Lead-acid batteries in a farm carrier's side boxes give off gas while charging, and the front end of each box must let it out, admit fresh air and keep rain out, using snap-in louvred vents for 30 mm holes. The same end carries a stop button (22.3 mm hole, 150 mm above the box's underside, on the middle line) and a lid hinge with two M4 screws, 56 mm apart and 223 mm up. It closes a box 258 mm high between walls 263 mm apart, meets a floor that stops 45 mm short of its outer face, and bears the lid's 12 mm foam strip; a 560 mm tyre has its axle 195 mm ahead and 230 mm below. Left and right boxes together take 600 a year.

Charging gas rises, so two vents go high, 220 mm up, and two low at 80 mm for the air that replaces it. They stand 85 mm either side of the middle, clear of button and hinge. Every hole is symmetrical about the middle line, so one part fits both boxes.

The sheet is 1.5 mm DC01, laser-cut and folded. Its foot bends inward at 45° to meet the short floor. That leaves about 52 mm to the tyre, where a square corner would leave 21 mm.

A 12 mm rim folded in at the top gives the foam strip a broad seat. It also stiffens the edge just above the hinge. The hinge's holes are 5.4 mm, for M4 clinch nuts, so its screws go in from outside with nothing to hold within.

The wall is welded tight to floor and sides, then coated. Vents and button go in afterwards.

CAD program (build123d, mm):

```python
"""Box front."""

import math
from build123d import *

BEAM_TUBE = (150, 50, 2.5)
SHEET, LID_T, BEND_R = 1.5, 1.2, 1.5  # boxes and housings; lids
PIVOT_Z = 435
DECK_Z = PIVOT_Z + BEAM_TUBE[0] / 2
SIDE_X = 688  # outer face of housing and box
BOX_W, BOX_L, BOX_H, BOX_CHAMFER = 266, 730, 258, 45
BOX_X = SIDE_X - BOX_W / 2
BOX_Y = BOX_L / 2
BOX_TOP = DECK_Z + BOX_H
LID_FLANGE = 13
GASKET = (12, 6)
GASKET_SQUEEZE = 2
BOX_RIM = 12  # the end walls are flanged under the gasket, which springs the latch
LID_TOP = BOX_TOP + GASKET[1] - GASKET_SQUEEZE + LID_T
LID_HINGE_SCREWS = (56, 22)  # apart, and below the pin
LID_AXIS = (BOX_Y + 5.5, LID_TOP - LID_FLANGE - 5.5)
STOP_HOLE, STOP_Z = 22.3, 660
VENT_HOLE, VENT_PITCH = 30, (170, 140)  # round the stop button: air in below, charging gas out above
CLINCH = {4: (5.4, 7.9, 2), 6: (8.7, 11, 4)}  # hole, body, height
UP = (Align.CENTER, Align.CENTER, Align.MIN)


def corners(x, y, about=(0, 0)):
    """The corners of a rectangle x by y."""
    return [(about[0] + i * x / 2, about[1] + j * y / 2) for i in (-1, 1) for j in (-1, 1)]


def folded(points, thickness=SHEET, radius=BEND_R):
    """Section of bent sheet: one face runs through the points, the metal lies to the left of it."""
    points = [Vector(*p) for p in points]
    ways = [(b - a).normalized() for a, b in zip(points, points[1:])]
    lefts = [Vector(-w.Y, w.X) for w in ways]
    sides = []
    for off in (0, thickness):
        edges, last = [], points[0] + lefts[0] * off
        for corner, a, b, na, nb in zip(points[1:], ways, ways[1:], lefts, lefts[1:]):
            turn = math.atan2(a.cross(b).Z, a.dot(b))
            reach = radius + thickness if turn > 0 else -radius
            centre = corner - a * (reach * math.tan(turn / 2)) + na * reach
            arc = [centre - n * (reach - off) for n in (na, (na + nb).normalized(), nb)]
            edges += [Edge.make_line(last, arc[0]), Edge.make_three_point_arc(*arc)]
            last = arc[2]
        sides.append(edges + [Edge.make_line(last, points[-1] + lefts[-1] * off)])
    ends = [Edge.make_line(p, p + n * thickness) for p, n in ((points[0], lefts[0]), (points[-1], lefts[-1]))]
    return Face(Wire(sides[0] + sides[1] + ends))


HINGE_SCREWS = [(BOX_X + end * LID_HINGE_SCREWS[0] / 2, LID_AXIS[1] - LID_HINGE_SCREWS[1]) for end in (-1, 1)]
BOX_KNEE = BOX_CHAMFER + BEND_R + SHEET


def box_end():
    """An end wall with its outer face on z = 0, y up from the box's underside; rim and chamfer are bent toward +z, and the chamfer stands on the floor."""
    with BuildPart() as wall:
        with BuildSketch(Plane.YZ):
            add(folded([(SHEET, BOX_KNEE - SHEET), (BOX_KNEE, 0), (BOX_H, 0), (BOX_H, BOX_RIM)]))
        extrude(amount=BOX_W / 2 - SHEET, both=True)
        chamfer(wall.faces().sort_by(Axis.Y)[0].edges().sort_by(SortBy.LENGTH)[:2], 2)  # clears the shell's bend; the seam fills it
    return wall.part


with BuildPart() as wall:
    add(box_end())
    with Locations((0, STOP_Z - DECK_Z)):
        Cylinder(STOP_HOLE / 2, SHEET, align=UP, mode=Mode.SUBTRACT)
        with Locations(*corners(*VENT_PITCH)):
            Cylinder(VENT_HOLE / 2, SHEET, align=UP, mode=Mode.SUBTRACT)
    with Locations(*[(x - BOX_X, z - DECK_Z) for x, z in HINGE_SCREWS]):
        Cylinder(CLINCH[4][0] / 2, SHEET, align=UP, mode=Mode.SUBTRACT)

result = wall.part
```
